- In a robot arm's elbow and wrist, this part carries the joint's reducer and its worm gearbox, and fixes both to the arm link.
- Datum: the joint's axis, with z = 0 on the link's flat side face. The link lies toward −x: 70 mm wide, starting 64 mm from the axis and at least 134 mm long, in aluminium at least 8 mm thick.
- Reducer ring, on the link's side: 110 mm across, with its face at z = 2. Twelve M5 screws come through it on a 100 mm circle, the first at 15°. Inside it, a flexing rim about 81 mm across is level with that face and mustn't be touched. A drive hub 31.4 mm across reaches through on the axis.
- Gearbox, on the other side: a 55 mm spigot, 1.5 mm high, and four M6 screws at x = ±27, y = −27 and 44. It must run true to the ring. Its motor, 56 mm square, reaches out over the link, only 1 mm above the gearbox's mounting face.
- Load: 265 N m peak about the axis, and as much bending the part sideways.
- Outdoors. 20 a year.

Everything here is flat and parallel, so the cheek is one 15 mm plate of 6061-T6, laser-cut to a round head of 61 mm radius with a 70 mm tail. Fits, threads and counterbores are then machined. The ring's 2 mm deep seat and the gearbox's 55 mm bore are cut in one set-up, which keeps them in line.

Within the seat, a relief 86 mm across and 1.5 mm deep leaves the ring bearing on its outer part only. The flexing rim turns clear.

Sideways bending sets the thickness. Six M6 screws hold the tail, their heads sunk by 6.2 mm. Across the first pair, the section modulus is about 1,880 mm³, so 265 N m gives 141 MPa, roughly half of yield.

Torque about the axis shouldn't rely on friction. Two 8 mm dowels, reamed through plate and link together, stand 58 mm apart. Each carries 265 / 0.058 = 4.6 kN, or 91 MPa in shear.

The part in OpenSCAD (millimetres):

```openscad
// Joint cheek. Carries a joint's circular spline on one face and its worm gearbox on the other; the link lies toward -x.

$fn = 192;
eps = 0.01;

CLEAR_6 = 6.6;
CBORE_6 = 11;
SLIP = 0.04;
SNUG = 0.02;  // off the diameter of a dowel's hole

// NMRV 030
WORM_PILOT = 55;
WORM_HOLE_X = 27;
WORM_HOLE_UP = 44;
WORM_M = 6;

WAVE_OD = 110;
WAVE_PCD = 100;
WAVE_M = 5;

PILOT = 2;  // depth of the seat that centres the reducer's ring
// a cheek bears on the circular spline only, and stands clear of the flexspline's rim and the wave generator
CUP_RELIEF_D = 86;
CUP_RELIEF = 1.5;
TUBE = 70;
CHEEK_R = 61;
CHEEK_LENGTH = 168;
CHEEK_ROUND = 8;
CHEEK_T = 15;
LINK_SINK = 6.2;
CHEEK_SCREWS = grid([-78, -116, -154], [-20, 20]);
LINK_DOWEL_D = 8;
CHEEK_DOWELS = [[-97, -22], [-135, 22]];

function circle_of(n, d, start = 0) =
    [for (k = [0 : n - 1]) let (a = start + 360 * k / n) d / 2 * [cos(a), sin(a)]];

function grid(xs, ys) = [for (x = xs, y = ys) [x, y]];

// Holes through the cheek. Tapped holes are drawn at the thread's diameter.
module drill(points, d) {
    for (p = points)
        translate([p[0], p[1], -eps])
            cylinder(d = d, h = CHEEK_T + 2 * eps);
}

module counterbore(points, clear, bore, sink) {
    drill(points, clear);
    for (p = points)
        translate([p[0], p[1], CHEEK_T - sink])
            cylinder(d = bore, h = sink + eps);
}

// A round end about a joint, with a tail along -x.
module link_plate(r, length, width, round) {
    // fillets where the tail meets the round end
    offset(r = -round) offset(delta = round)
        union() {
            circle(r);
            translate([-length / 2, 0])
                offset(r = round)
                    square([length - 2 * round, width - 2 * round], center = true);
        }
}

difference() {
    linear_extrude(CHEEK_T)
        link_plate(CHEEK_R, CHEEK_LENGTH, TUBE, CHEEK_ROUND);

    // seat and relief in the underside
    translate([0, 0, -eps])
        cylinder(d = WAVE_OD + SLIP, h = PILOT + eps);
    translate([0, 0, -eps])
        cylinder(d = CUP_RELIEF_D, h = PILOT + CUP_RELIEF + eps);

    drill([[0, 0]], WORM_PILOT);
    drill(circle_of(12, WAVE_PCD, 15), WAVE_M);
    drill(grid([-WORM_HOLE_X, WORM_HOLE_X], [-WORM_HOLE_X, WORM_HOLE_UP]), WORM_M);
    counterbore(CHEEK_SCREWS, CLEAR_6, CBORE_6, LINK_SINK);

    // Reamed through both pieces once they are screwed together.
    drill(CHEEK_DOWELS, LINK_DOWEL_D - SNUG);
}
```
